Design the guide for a moving lead loop in a robot's left thigh. Datum: the hip pitch axis; x outward, angles measured back from straight down.

A ring of 61 mm radius swings ±70° above. From it a flat lead, 10 × 4, runs round at 68 mm radius at x = 4, doubles back at 12 mm radius, and returns at x = 28.4. It comes across from the inner side under a saddle on the ring, which lies at x = -12.5 to -6.5, reaches out to 71 mm radius and swings with the ring. The bend points backward and rolls between 6° and 76°. The returning lead must be tied fast near 15° ahead of straight down, then go forward and turn back to its plug. The plug coupling, 40 × 22 × 8.5, stands at x = 46, 28 mm back, its foot 54.5 mm below the axis, held by two ties 22 mm apart. All ties are 3.6 wide.

Below, the knee drive's body comes up to 75 mm under the axis; the lead must not touch that drive. Fix the guide to the plate at x = -9: M3 threads 75 mm below the axis, 32 mm ahead and behind. 200 a year.

Between the lead's outer face at 70 mm radius and the knee drive at 75 mm there is room for one thin curved floor. I put it from 72 to 74 mm: 2 mm free for the rolling loop and 1 mm for the saddle, 2 mm of material, 1 mm over the drive. The inner side has no wall, as lead and saddle swing across it.

The trough runs from 58° ahead to 75° behind. Its front part is narrow, and a 1.5 mm wall at x = 14.5 to 16 parts the loop's room from the lead's way to the plug. From 24° ahead it widens to take both strands. An outer wall keeps the loop in from 5° ahead to the rear end. It stops short of the ties, so these can pass through a slot in the floor and round the open edge.

The coupling stands on a 4 mm shelf outside that wall, with two tie slots. Two feet, 4 mm thick, take the M3 screws. The loads are small and the shape is awkward to mill, so it is filament printed in PA12.

The model, in CadQuery:

```python
"""Left pitch guide. A trough under the hip ring, in which the pitch loop rolls, walled off from the knee's drive. Between its two side walls the lead is tied to its floor;
a shelf beside it carries the lead's coupling."""

import math
import cadquery as cq

HIP_R = 61
HARNESS_W = 10
COUPLING, COUPLING_LEAD, TIE = (40, 22, 8.5), 14.5, (3.6, 1)  # XT60H with a CAN plug beside it, mated; its leads from the CAN side; a cable tie's section
FOOT_T = 4  # of the printed pieces that are screwed to the knee plate
CLEAR = {2.5: 2.9, 3: 3.4, 4: 4.5, 5: 5.5, 6: 6.6}  # ISO 273 medium
PITCH_FACE = 30
KNEE_FACE = -13
KNEE_PLATE_T = 4
UPPER_COUPLING = (46, 28, -40)
TIE_SPAN = 22
PITCH_ROOM = 72
GUIDE_T, GUIDE_WALL, GUIDE_NARROW, GUIDE_SCREWS = 2, 1.5, 16, [(32, -75), (-32, -75)]  # the pitch loop's trough: floor, side walls, x of its narrow part's side
GUIDE_ANGLES, GUIDE_TIES = (-58, -24, -5, 75), (-11.5, -19)  # back from straight down: its front, where it widens, where its rear wall begins, its rear; the lead's ties
PITCH_BEND = 12.1
MOUTH_Z = -50.35  # of the pitch module, from its face
PITCH_MOUTH, STRAND_GAP = PITCH_FACE + MOUTH_Z, 2 * PITCH_BEND + 0.2
STRANDS = (PITCH_MOUTH + STRAND_GAP, PITCH_MOUTH + 2 * STRAND_GAP)


def polar(r, angle, centre=(0, 0)):
    return centre[0] + r * math.cos(math.radians(angle)), centre[1] + r * math.sin(math.radians(angle))


def lever(a, ra, b, rb, start, end):
    """Two circles and their common tangents."""
    way = math.degrees(math.atan2(b[1] - a[1], b[0] - a[0]))
    spread = math.degrees(math.acos((ra - rb) / math.dist(a, b)))
    return (
        cq.Workplane("YZ", origin=(start, 0, 0))
        .moveTo(*polar(ra, way + spread, a))
        .threePointArc(polar(ra, way + 180, a), polar(ra, way - spread, a))
        .lineTo(*polar(rb, way - spread, b))
        .threePointArc(polar(rb, way, b), polar(rb, way + spread, b))
        .close()
        .extrude(end - start)
    )


def under_hip(radius, angle):
    """A (y, z) point, by its angle back from straight down."""
    return polar(radius, angle - 90)


def band(inner, outer, first, last, start, end):
    """Part of a ring under the hip, with rounded corners."""
    middle = (first + last) / 2
    return (
        cq.Workplane("YZ", origin=(start, 0, 0))
        .moveTo(*under_hip(inner, first))
        .threePointArc(under_hip(inner, middle), under_hip(inner, last))
        .lineTo(*under_hip(outer, last))
        .threePointArc(under_hip(outer, middle), under_hip(outer, first))
        .close()
        .extrude(end - start)
        .edges("|X")
        .fillet(0.8)
    )


(front, widens, wall, rear), (x, y, z) = GUIDE_ANGLES, UPPER_COUPLING
foot, outside, side, shelf, edge = KNEE_FACE + KNEE_PLATE_T, PITCH_ROOM + GUIDE_T, STRANDS[1] + HARNESS_W / 2, z - COUPLING_LEAD, COUPLING[2] / 2

piece = (
    band(PITCH_ROOM, outside, front, rear, foot, GUIDE_NARROW)
    .union(band(PITCH_ROOM, outside, widens, rear, GUIDE_NARROW, side))
    .union(band(HIP_R + 1, outside, front, widens, GUIDE_NARROW - GUIDE_WALL, GUIDE_NARROW))
    .union(band(HIP_R + 1, outside, wall, rear, side, side + GUIDE_WALL))
)

room = cq.Workplane("YZ", origin=(foot - 1, 0, 0)).circle(PITCH_ROOM + GUIDE_T / 2).extrude(FOOT_T + 2)
for spot in GUIDE_SCREWS:
    piece = piece.union(lever(spot, 4.5, (0, 0), 24, foot, foot + FOOT_T).cut(room))
piece = piece.cut(cq.Workplane("YZ", origin=(foot, 0, 0)).pushPoints(GUIDE_SCREWS).circle(CLEAR[3] / 2).extrude(FOOT_T))

for angle in GUIDE_TIES:
    piece = piece.cut(band(PITCH_ROOM - 1, outside + 1, angle - 2, angle + 2, side - HARNESS_W - 2 * TIE[1], side - HARNESS_W))

# the shelf, with slots where the two ties of the coupling pass
inner_x, outer_x = side + GUIDE_WALL, x + edge
piece = piece.union(
    cq.Workplane("XY", origin=(0, 0, shelf - KNEE_PLATE_T))
    .moveTo((inner_x + outer_x) / 2, y)
    .rect(outer_x - inner_x, TIE_SPAN + 12)
    .pushPoints([(x - edge - TIE[1], y - TIE_SPAN / 2), (x - edge - TIE[1], y + TIE_SPAN / 2)])
    .rect(2 * TIE[1], TIE[0] + 1.4)
    .extrude(KNEE_PLATE_T)
)

result = piece
```
